- Tension link between a fixed post and the handle block of a bench cutter. It also limits how far the handle opens.
- Datum: lower pin, Ø6.96; x towards the upper pin, y to the left seen from the front.
- Upper pin Ø9.96 at x = 51.6, with 10.4 mm between the washers there.
- The post's slot is 10.3 mm wide, with its floor 10 mm from the lower pin.
- A second fixed pin, Ø6.96, passes through the link's space 17 mm from the datum. Seen from the link it moves from -15.5° (closed) to -3.1° (open).
- Pull 3.5 kN. The link must stop against the second pin when open, with up to 1.8 kN between them, and the fitter must be able to set that point finely and lock it. The left edge is within reach.
- Steam at 134 °C; 300 needed yearly.

The second pin runs inside the link, so I cut a curved slot for it, 9.5 mm wide. That leaves about 1.3 mm all round the pin, and the slot itself never acts as the stop. An M5 tapped hole from the left edge opens into the slot. A set screw in it meets the pin and can be locked by a thin nut outside.

The link is one flat thickness of 10 mm, which leaves 0.3 mm in the post. Round ends of 9 mm radius clear the slot's floor by 1 mm and leave 4 mm beside the upper bore. The weakest section is at the tapped hole, with about 66 mm² left: 3.5 kN gives 53 MPa, plus some bending.

It is milled from 420 and tapped soft, hardened to 44 HRC, then ground in both bores.

The part in CadQuery (millimetres):

```python
"""Link."""

from math import acos, atan2, cos, degrees, radians, sin
import cadquery as cq

RUN = 0.04
BASE_T = 15
BLOCK_X = 22.5
POST_X = -154.5
PAD_T = 5
PAD_POCKET = 3
PIVOT_H = 72.5
NOSE_X, NOSE_H, LEAN = -166.5, 71.5, 16
STROKE = 57  # short, so that a rod cracks with the handle low and the hand pressing down over the base
PIN_SPAN, PIN_OFFSET = 26, 6.5
PIN_D = 10
LINK_PIN_H = 28
STOP_PIN_H = 45
POST_PIN_D = 7
LINK_T, LINK_R, SLOT_W, SLOT_WALL = 10, 9, 9.525, 4
STOP_D = 5


def polar(radius, angle):
    return cq.Vector(radius * cos(radians(angle)), radius * sin(radians(angle)))


def heading(v):
    return degrees(atan2(v.y, v.x))


def turned(v, angle):
    return polar(v.Length, heading(v) + angle)


UNDERSIDE = PAD_T - PAD_POCKET
DECK = UNDERSIDE + BASE_T
PIVOT = cq.Vector(BLOCK_X, DECK + PIVOT_H)
FOOT = cq.Vector(POST_X, DECK + LINK_PIN_H)
NOSE = cq.Vector(NOSE_X, DECK + NOSE_H)
FORK_PINS = (cq.Vector(0, PIN_OFFSET), cq.Vector(PIN_SPAN, -PIN_OFFSET))
NOSE_PIN, ARM_PIN = (NOSE + turned(pin, LEAN) for pin in FORK_PINS)
EYE, LINK_EYE = ARM_PIN - PIVOT, NOSE_PIN - FOOT
LINK_L = LINK_EYE.Length
_crank = turned(ARM_PIN - NOSE_PIN, STROKE)
_span = FOOT + _crank - PIVOT
_corner = degrees(acos((EYE.Length**2 + _span.Length**2 - LINK_L**2) / (2 * EYE.Length * _span.Length)))
ARM_SWING = (heading(EYE) - heading(_span) + _corner) % 360
LINK_SWING = heading(LINK_EYE) - heading(PIVOT + turned(EYE, -ARM_SWING) - _crank - FOOT)
SLOT_R = STOP_PIN_H - LINK_PIN_H
SLOT_CLOSED = 90 - heading(LINK_EYE)
STOP_TIP = polar(SLOT_R, SLOT_CLOSED + LINK_SWING) + cq.Vector(0, (POST_PIN_D - RUN) / 2)


def lower_tangent(start, start_r, end, end_r):
    """Direction from both centres to the line that touches the two circles from below."""
    span = end - start
    return heading(span) - degrees(acos((start_r - end_r) / span.Length))


def link_outline():
    """A taut band around the two eyes and the low end of the slot's wall."""
    post, eye = cq.Vector(0, 0), cq.Vector(LINK_L, 0)
    bulge, bulge_r = polar(SLOT_R, SLOT_CLOSED), SLOT_W / 2 + SLOT_WALL
    a = lower_tangent(post, LINK_R, bulge, bulge_r)
    b = lower_tangent(bulge, bulge_r, eye, LINK_R)
    eye_end = eye + polar(LINK_R, b)
    bulge_start = bulge + polar(bulge_r, b)
    bulge_end = bulge + polar(bulge_r, a)
    post_start = post + polar(LINK_R, a)
    return (
        cq.Workplane("XY")
        .moveTo(0, LINK_R)
        .lineTo(LINK_L, LINK_R)
        .threePointArc((LINK_L + LINK_R, 0), eye_end)
        .lineTo(bulge_start.x, bulge_start.y)
        .threePointArc(bulge + polar(bulge_r, (a + b) / 2), bulge_end)
        .lineTo(post_start.x, post_start.y)
        .threePointArc((-LINK_R, 0), (0, LINK_R))
        .close()
    )


def slot():
    """The upper post pin runs in a slot along this arc, clear of its walls."""
    start, end = SLOT_CLOSED, SLOT_CLOSED + LINK_SWING
    middle = (start + end) / 2
    inner, outer = SLOT_R - SLOT_W / 2, SLOT_R + SLOT_W / 2
    first = polar(outer, start)
    return (
        cq.Workplane("XY")
        .moveTo(first.x, first.y)
        .threePointArc(polar(outer, middle), polar(outer, end))
        .threePointArc(polar(SLOT_R, end) + polar(SLOT_W / 2, end + 90), polar(inner, end))
        .threePointArc(polar(inner, middle), polar(inner, start))
        .threePointArc(polar(SLOT_R, start) + polar(SLOT_W / 2, start - 90), first)
        .close()
    )


stop_hole = (
    cq.Workplane("XZ", origin=(STOP_TIP.x, LINK_R, LINK_T / 2))
    .circle(STOP_D / 2)
    .extrude(LINK_R)
)

link = (
    link_outline()
    .extrude(LINK_T)
    .cut(slot().extrude(LINK_T))
    .pushPoints([(0, 0)])
    .circle(POST_PIN_D / 2)
    .cutThruAll()
    .pushPoints([(LINK_L, 0)])
    .circle(PIN_D / 2)
    .cutThruAll()
    .cut(stop_hole)
)

result = link
```
